Central housing of a small steering servo, between two covers. X runs from the body's middle, cable end negative; Z from the base. All axes lie on Y = 0.

- Body 35.5 x 15 mm, seams at Z 2.3 and 17. The top cover's opening is 33.7 x 13.2, less R1.7 round each screw.
- Motor: X 9.385, face at Z 17; can 12 mm, 10 over flats that face along X, 15 long; boss 4.0 x 0.7; two M1.6 threads 9 apart, at Y ±4.5.
- Bearing 4 x 7 x 2.5: X -5.75, Z 15.4 to 17.9.
- Potentiometer below it: face at Z 14.5, bush 5.5 x 0.7, ear for a 1.6 mm thread-forming screw 6.6 toward the cable; its body reaches 4.2 the other way.
- Pin 1.5 mm: X 2.51, from Z 14.6 up; the first gear starts on it at Z 18.2, the third at Z 20.8. The second gear starts at Z 19.4, X 9.51. Their wheels are 11.55 across.
- The output's peg, 1.6 wide, 5.3 radius, down to Z 18.5, must stop 95° either side of the cable direction at 0.44 N m.
- Four 1.6 mm screws on 32 x 11.5.
- Cable boot neck 4.7 x 3.1 at Z 2.6.
- 100,000 a year.

Motor, bearing and pin all sit in one deck, so a single moulding sets their distances. I choose PA6-GF30, injection moulded in a two-half tool, with 0.9 mm walls and 0.5° draft.

The deck rises 0.9 mm above the upper seam and centres the top cover with 0.05 mm play a side. The motor's boss sits in a 4.02 mm pilot and its round sides in a pocket, and a rib keys one of its flats. Beside the pocket the deck's join to each side wall is thinned for about 4 mm of its length, to only 0.45 mm at the narrowest. The bearing seat is 6.95 mm, a light press. It is stepped with the potentiometer's 5.52 mm pilot, so one core pin forms both and keeps them on one axis. The pin stands 3.5 mm deep in its seat.

Raised pads carry the first and second gear 0.1 mm below their faces. Two stops stand 3.3 mm above the deck, with faces that lie flat on the peg but for 0.5° of draft. At stall they take 0.44 / 0.00456 = 96 N on 3.7 mm², or 26 MPa. Their roots are rounded 0.4 mm. The boot's window is open at the lower rim, so it needs no slide.

The part in build123d (millimetres):

```python
"""Middle case."""

import math
from build123d import *

LENGTH = 35.5
WIDTH = 15.0
BASE_SEAM_Z, TOP_SEAM_Z = 2.3, 17.0
CORNER_R, EDGE_R, BLEND_R, DRAFT = 1.0, 0.3, 0.4, 0.5
SEAM_BREAK = 0.1
WALL, INNER_R = 0.9, 0.25
CASE_PLAY, DECK_PLAY, PILOT_PLAY = 0.1, 0.05, 0.01  # a side; the closest round the pilots of motor and potentiometer
SEAT_PRESS = 0.05  # on the bearings' diameter
LEAD_IN, SMALL_LEAD_IN = 0.3, 0.1
RIB_Z = 12.0  # lower edge of the cross ribs
SCREW_X = 32.0
SCREW_Y = 11.5
SCREW_CLEAR_D, SCREW_BOSS_R = 1.8, 1.7
PILOT_D = 1.35
FINE_WHEEL = (0.25, 45, -0.5, 11.55, 10.45)  # of the first, second and third gear
TIP_ROOM = 0.3
END_PLAY, PASSING_ROOM = 0.1, 0.4  # at each thrust face, and between gears that overlap
OUTPUT_X = -5.75
MIDDLE_X = OUTPUT_X + 8.26
MOTOR_X = MIDDLE_X + 6.875
DECK_Z = TOP_SEAM_Z + WALL
GEAR_1_Z, WHEEL_1_W = DECK_Z + TIP_ROOM, 0.8
GEAR_2_Z = GEAR_1_Z + WHEEL_1_W + PASSING_ROOM
MIDDLE_PIN, MIDDLE_PIN_Z = (1.5, 14.0), 14.6
PIN_BOSS_D, PIN_HEADROOM = 3.3, 0.3
TRAVEL, OVERTRAVEL = 90, 5  # the controller's range each way from the middle, and from there to the stop
PEG_T = 1.6
STOP_LENGTH, STOP_H, STOP_Y0, STOP_Y1 = 5.0, 3.3, 3.8, 6.3
LOWER_BEARING, LOWER_BEARING_Z = (4.0, 7.0, 2.5), 15.4  # MR74ZZ
MOTOR_D = 12.0
MOTOR_FLATS = 10.0
MOTOR_Z = TOP_SEAM_Z
MOTOR_BOSS_D = 4.0
MOTOR_SCREW_Y = 9.0
POT_Z = LOWER_BEARING_Z - WALL
POT_X1 = 4.2
POT_BUSH_D = 5.5
POT_EAR_X = -6.6
POT_EAR_D = 3.4
BOOT_Z = 2.6
BOOT_NOTCH = (4.5, 2.9, 0.5)
UP = (Align.CENTER, Align.CENTER, Align.MIN)
DOWN = (Align.CENTER, Align.CENTER, Align.MAX)
ONWARD = (Align.MIN, Align.CENTER)
SCREW_SPOTS = [(x * SCREW_X / 2, y * SCREW_Y / 2) for x in (-1, 1) for y in (-1, 1)]


def level(z):
    return Plane.XY.offset(z)


def tip_d(gear):
    return gear[3]


def chamber_outline(inset=0.0, boss_r=SCREW_BOSS_R):
    """The inside of the case, between its four screw bosses."""
    with BuildSketch(mode=Mode.PRIVATE) as outline:
        box = Rectangle(LENGTH - 2 * (WALL + inset), WIDTH - 2 * (WALL + inset))
        with GridLocations(SCREW_X + 2 * boss_r, SCREW_Y + 2 * boss_r, 2, 2):
            RectangleRounded(4 * boss_r + 2 * inset, 4 * boss_r + 2 * inset, boss_r + inset, mode=Mode.SUBTRACT)
        fillet([v for v in outline.vertices() if math.isclose(abs(v.X), box.width / 2) or math.isclose(abs(v.Y), box.rectangle_height / 2)], EDGE_R)
    return outline.sketch


def chamber(z0, z1, angle=DRAFT, **sizes):
    """That outline from z0 to z1, drafted so that it narrows toward z1."""
    with BuildPart(mode=Mode.PRIVATE) as prism:
        with BuildSketch(level(z0)):
            add(chamber_outline(**sizes))
        extrude(amount=z1 - z0)
        draft(prism.faces().filter_by(Axis.Z, reverse=True), level(z0), math.copysign(angle, z1 - z0))
    return prism.part


def flatted_outline(d, flats):
    """A round with two flats, which face along X."""
    with BuildSketch(mode=Mode.PRIVATE) as outline:
        Circle(d / 2)
        Rectangle(flats, 2 * d, mode=Mode.INTERSECT)
    return outline.sketch


def boot_notch():
    """The window for the boot's neck, half in the middle case and half in the bottom cover."""
    with BuildPart(mode=Mode.PRIVATE) as notch:
        with BuildSketch(Plane.YZ.offset(-LENGTH / 2)):
            with Locations((0, BOOT_Z)):
                RectangleRounded(*BOOT_NOTCH)
        extrude(amount=2 * WALL, both=True)
    return notch.part


def lead_in(x, y, z, d, way, size=LEAD_IN):
    """The chamfer at the mouth of a hole that runs from z along way (1: up, -1: down)."""
    with BuildPart(mode=Mode.PRIVATE) as mouth:
        with Locations(Location((x, y, z), (90 - 90 * way, 0, 0))):
            Cone(d / 2 + size, d / 2, size, align=UP)
    return mouth.part


def stop_outline():
    """One of the output's stops: its face lies flat on the peg, and its tail runs on along the wall, round the wheels."""
    with BuildSketch(mode=Mode.PRIVATE) as outline:
        with Locations((OUTPUT_X + PEG_T / 2, STOP_Y0)):
            Rectangle(STOP_LENGTH, STOP_Y1 - STOP_Y0, align=Align.MIN)
        with Locations(Location((OUTPUT_X, 0), 180 - TRAVEL - OVERTRAVEL)):
            Rectangle(WIDTH, PEG_T, align=ONWARD, mode=Mode.SUBTRACT)
        with Locations((MIDDLE_X, 0)):
            Circle(tip_d(FINE_WHEEL) / 2 + TIP_ROOM, mode=Mode.SUBTRACT)
    return outline.sketch


ledge_z, pad_z, seat_floor = TOP_SEAM_Z - WALL, GEAR_1_Z - END_PLAY, MIDDLE_PIN_Z - PIN_HEADROOM
pot_rib_x, motor_rib_x = OUTPUT_X + POT_X1 + CASE_PLAY + WALL / 2, MOTOR_X - MOTOR_FLATS / 2 - CASE_PLAY - WALL / 2
motor_pilot_d, pot_pilot_d = MOTOR_BOSS_D + 2 * PILOT_PLAY, POT_BUSH_D + 2 * PILOT_PLAY
with BuildPart() as case:
    with BuildSketch(level(BASE_SEAM_Z)):
        RectangleRounded(LENGTH, WIDTH, CORNER_R)
    extrude(amount=TOP_SEAM_Z - BASE_SEAM_Z, taper=DRAFT)
    chamfer(case.edges().group_by(Axis.Z)[-1], SEAM_BREAK)
    # The deck stands up into the top cover and centres it
    add(chamber(TOP_SEAM_Z, DECK_Z, inset=DECK_PLAY))
    chamfer(case.edges().group_by(Axis.Z)[-1], 2 * SMALL_LEAD_IN)
    # Room for motor and potentiometer, less its bosses and the ribs that key them
    with BuildPart(mode=Mode.SUBTRACT) as room:
        add(chamber(BASE_SEAM_Z, ledge_z))
        with BuildSketch(level(ledge_z)):
            add(chamber_outline(WALL))
        extrude(amount=WALL)
        fillet(room.edges().group_by(Axis.Z)[-1], INNER_R)
        with BuildSketch(level(ledge_z)):
            with Locations((MOTOR_X, 0)):
                add(flatted_outline(MOTOR_D + 2 * CASE_PLAY, MOTOR_FLATS + 2 * CASE_PLAY))
        extrude(amount=WALL)
        with BuildSketch(level(POT_Z)):
            with Locations((OUTPUT_X, 0)):
                Circle(LOWER_BEARING[1] / 2 + WALL + LEAD_IN)
                Rectangle(WALL, WIDTH)
            with Locations((OUTPUT_X + POT_EAR_X / 2, 0)):
                SlotCenterToCenter(-POT_EAR_X, POT_EAR_D)
        extrude(amount=MOTOR_Z - POT_Z, mode=Mode.SUBTRACT)
        with BuildSketch(level(MOTOR_Z)):
            with Locations((pot_rib_x, 0), (motor_rib_x, 0)):
                Rectangle(WALL, 2 * WIDTH)
        extrude(amount=RIB_Z - MOTOR_Z, taper=DRAFT, mode=Mode.SUBTRACT)
        with BuildSketch(level(MOTOR_Z)):
            with Locations((MIDDLE_X, 0)):
                Circle(PIN_BOSS_D / 2)
            with Locations((pot_rib_x, 0)):
                Rectangle(MIDDLE_X - pot_rib_x, WALL, align=ONWARD)
        extrude(amount=seat_floor - WALL - MOTOR_Z, mode=Mode.SUBTRACT)
    # Thrust pads of the first gear and, open toward its wheel, of the second
    with Locations((MIDDLE_X, 0, DECK_Z)):
        Cylinder(PIN_BOSS_D / 2, pad_z - DECK_Z, align=UP)
    with BuildSketch(level(DECK_Z)):
        with Locations((MOTOR_X, 0)):
            Circle(motor_pilot_d / 2 + WALL)
        with Locations((MIDDLE_X + tip_d(FINE_WHEEL) / 2 + TIP_ROOM, 0)):
            Rectangle(WIDTH, WIDTH, align=ONWARD, mode=Mode.INTERSECT)
    extrude(amount=GEAR_2_Z - END_PLAY - DECK_Z)
    # The output's two stops, rounded at the root of their faces
    with BuildSketch(level(DECK_Z)):
        add(stop_outline())
        mirror(about=Plane.XZ)
    extrude(amount=STOP_H, dir=(0, 0, 1), taper=DRAFT)
    fillet(case.edges(Select.LAST).group_by(Axis.Z)[0].sort_by(Axis.X)[:2], BLEND_R)
    # Seats of bearing and potentiometer, which one stepped core pin forms
    with Locations((OUTPUT_X, 0, LOWER_BEARING_Z)):
        Cylinder((LOWER_BEARING[1] - SEAT_PRESS) / 2, LOWER_BEARING[2], align=UP, mode=Mode.SUBTRACT)
        Cylinder(pot_pilot_d / 2, WALL, align=DOWN, mode=Mode.SUBTRACT)
    add(lead_in(OUTPUT_X, 0, DECK_Z, LOWER_BEARING[1] - SEAT_PRESS, -1), mode=Mode.SUBTRACT)
    add(lead_in(OUTPUT_X, 0, POT_Z, pot_pilot_d, 1), mode=Mode.SUBTRACT)
    with Locations((OUTPUT_X + POT_EAR_X, 0, POT_Z)):
        Cylinder(PILOT_D / 2, DECK_Z - POT_Z, align=UP, mode=Mode.SUBTRACT)
    add(lead_in(OUTPUT_X + POT_EAR_X, 0, POT_Z, PILOT_D, 1), mode=Mode.SUBTRACT)
    # Seats of motor and middle pin
    with Locations((MOTOR_X, 0, MOTOR_Z)):
        Cylinder(motor_pilot_d / 2, GEAR_2_Z - MOTOR_Z, align=UP, mode=Mode.SUBTRACT)
        with GridLocations(0, MOTOR_SCREW_Y, 1, 2):
            Cylinder(SCREW_CLEAR_D / 2, WALL, align=UP, mode=Mode.SUBTRACT)
    add(lead_in(MOTOR_X, 0, MOTOR_Z, motor_pilot_d, 1), mode=Mode.SUBTRACT)
    with Locations((MIDDLE_X, 0, seat_floor)):
        Cylinder(MIDDLE_PIN[0] / 2, pad_z - seat_floor, align=UP, mode=Mode.SUBTRACT)
    add(lead_in(MIDDLE_X, 0, pad_z, MIDDLE_PIN[0], -1, 2 * SMALL_LEAD_IN), mode=Mode.SUBTRACT)
    # Ways for the case screws and the boot
    with Locations(level(BASE_SEAM_Z)), Locations(*SCREW_SPOTS):
        Cylinder(SCREW_CLEAR_D / 2, TOP_SEAM_Z - BASE_SEAM_Z, align=UP, mode=Mode.SUBTRACT)
    add(boot_notch(), mode=Mode.SUBTRACT)

result = case.part
```
